A robot's column stands on a steel deck, and two members beneath it carry the load out to the base frame's side rails.

- Position: one each side of the column, centred 190 mm from its axis, square to the rails.
- Rails: inner faces 560 mm apart, 80 mm deep, tops level with the deck's underside.
- Joined to both rails and to the deck.
- Load on the pair: 2.1 kN of weight, and a tipping moment of 1,360 N m that can point any way, along the frame, across it or between, as the arm turns.
- The column's screws come through the deck at the corners of a square, 125 mm from its axis both along the frame and across it, and need free space round them.
- Indoors. 300 a year.

With the arm along the frame, the tipping moment acts on the pair as a couple: 1,360 / 0.38 = 3.6 kN on one member, plus half the weight, 4.6 kN in all. At mid-span that is 4.6 x 560 / 4 = 644 N m, of which the couple gives about 501 and the weight 147.

With the arm across the frame, each member takes half the moment at mid-span, which bends it by 1,360 / 4 = 340 N m. The worst lies between, with the arm about 34° off the frame's length: √(501² + 340²) + 147 = 752 N m.

An 80 mm square tube with a 5 mm wall has a section modulus of about 33,500 mm³, so it sees 22 MPa. That is far below the yield of S235, and leaves the deck stiff under the column. The tube is as deep as the rails, so it meets deck and rails without packing.

Its inner face lies 150 mm from the column's axis, 19 mm clear of the M12 screws. The piece is sawn square to 560 mm and has no holes. Its ends disappear under the welds, so they stay as sawn.

The model, in CadQuery:

```python
"""Cross member, drawn upright: its length runs along z from one end at z = 0, and lies level from rail to rail in the frame."""

import cadquery as cq

BASE_W = 720
RAIL_SIDE, RAIL_WALL, RAIL_R = 80, 5, 8


def straight_tube(side, wall, r, length):
    bore = side - 2 * wall
    outside = cq.Workplane("XY").rect(side, side).extrude(length).edges("|Z").fillet(r)
    inside = cq.Workplane("XY").rect(bore, bore).extrude(length).edges("|Z").fillet(r - wall)
    return outside.cut(inside)


result = straight_tube(RAIL_SIDE, RAIL_WALL, RAIL_R, BASE_W - 2 * RAIL_SIDE)
```
